- Removable front half of the cover round a palletizer's slewing base. It keeps hands and dirt out.
- Datum: slew axis, and the top of the base plate, which is 800 mm square.
- Turning parts inside sweep a radius of 368 mm, up to 194 mm high.
- The plate's hold-down bolts, at 325 and 335 mm from the two centre lines in each corner, must stay reachable from outside.
- The fixed rear half meets it on the centre line. Two straps reach 30 mm forward from there, with their outer faces 378 mm to each side. Each has three M5 threads, 15 mm forward, at heights 13, 98 and 183.
- A top sheet is welded on at height 203.
- In front, a plug hood 80 mm wide stands at heights 20 to 76 and ends 374 mm from the axis; a 50 mm conduit leaves its middle. An upright steel plate, 100 mm wide, carries the hood; it stands on the base plate with its front face 296 mm from the axis. The cover must come off with the conduit connected.
- On each side of the hood a fixed steel stop, 110 mm high, stands on the plate. Its front face is 370 mm from the axis, and reaches from 43 to 92 mm off the hood's middle.
- Indoors, damp; 20 a year.

The swept radius of 368 mm and the 800 mm plate leave a narrow band for the wall. I put the flats 380 mm from the axis, which leaves 10 mm inside and 20 mm to the plate's edge.

A square cover would bury the hold-down bolts. Half an octagon leaves them about 87 mm outside its slanted flats, and needs only four 45-degree bends in one strip, with no rolling. The strip is 2 mm S235, laser-cut, 203 mm high to meet the top sheet, and painted against the damp.

The notch in front is 116 mm wide and 80 mm high, which leaves the conduit 33 mm at each side and 7 mm above. It is open at the bottom, so the cover lifts off over the connected conduit. The gaps beside the conduit, from 25 to 58 mm off the middle, would pass a hand, but the hood stands behind them out to 40 mm, and the two fixed stops, 8 mm behind the wall, from 43 mm on; together they bar its way. The 20 mm under the hood pass only fingers, which meet the hood's plate 84 mm in. Six 5.5 mm holes match the straps' threads. The ends stop 0.5 mm short of the centre line, so the halves never bind.

The model, in FreeCAD:

```python
"""Front skirt."""

import FreeCAD as App
import Part
from FreeCAD import Vector
from math import radians, tan

CLEAR = {4: 4.5, 5: 5.5, 6: 6.6, 8: 9, 10: 11, 12: 13.5, 16: 17.5, 20: 22}


def row(first, pitch, count):
    return [first + pitch * k for k in range(count)]


OCTAGON = 760
SKIRT_H = 203
SKIRT_T = 2
SKIRT_R = 2
NOTCH_W, NOTCH_H, SEAM = 116, 80, 0.5


def window(x, width, height, radius, depth):
    """An opening with round corners, to both sides of the plane at x."""
    box = Part.makeBox(2 * depth, width, height, Vector(x - depth, -width / 2, -height / 2))
    corners = [e for e in box.Edges if e.BoundBox.XLength > depth]
    return box.makeFillet(radius, corners)


def half_octagon(start, size, radius):
    """A solid half octagon with round corners, as high as the skirt."""
    a, b = size / 2, size / 2 * tan(radians(22.5))
    points = [(start, -a), (b, -a), (a, -b), (a, b), (b, a), (start, a)]
    wire = Part.makePolygon([Vector(x, y, 0) for x, y in points + points[:1]])
    solid = Part.Face(wire).extrude(Vector(0, 0, SKIRT_H))
    corners = [e for e in solid.Edges if e.BoundBox.ZLength > SKIRT_H / 2 and e.CenterOfMass.x > start + 1]
    return solid.makeFillet(radius, corners)


def make_rear_skirt():
    outside = half_octagon(SEAM, OCTAGON, SKIRT_R + SKIRT_T)
    inside = half_octagon(SEAM, OCTAGON - 2 * SKIRT_T, SKIRT_R)
    return outside.cut(inside)


skirt = make_rear_skirt()
skirt = skirt.cut(window(OCTAGON / 2, NOTCH_W, 2 * NOTCH_H, 5, 10))

# each screw hole runs through both sides
for z in row(13, 85, 3):
    skirt = skirt.cut(Part.makeCylinder(CLEAR[5] / 2, OCTAGON + 2, Vector(15, -OCTAGON / 2 - 1, z), Vector(0, 1, 0)))

result = skirt
Part.show(result)
```
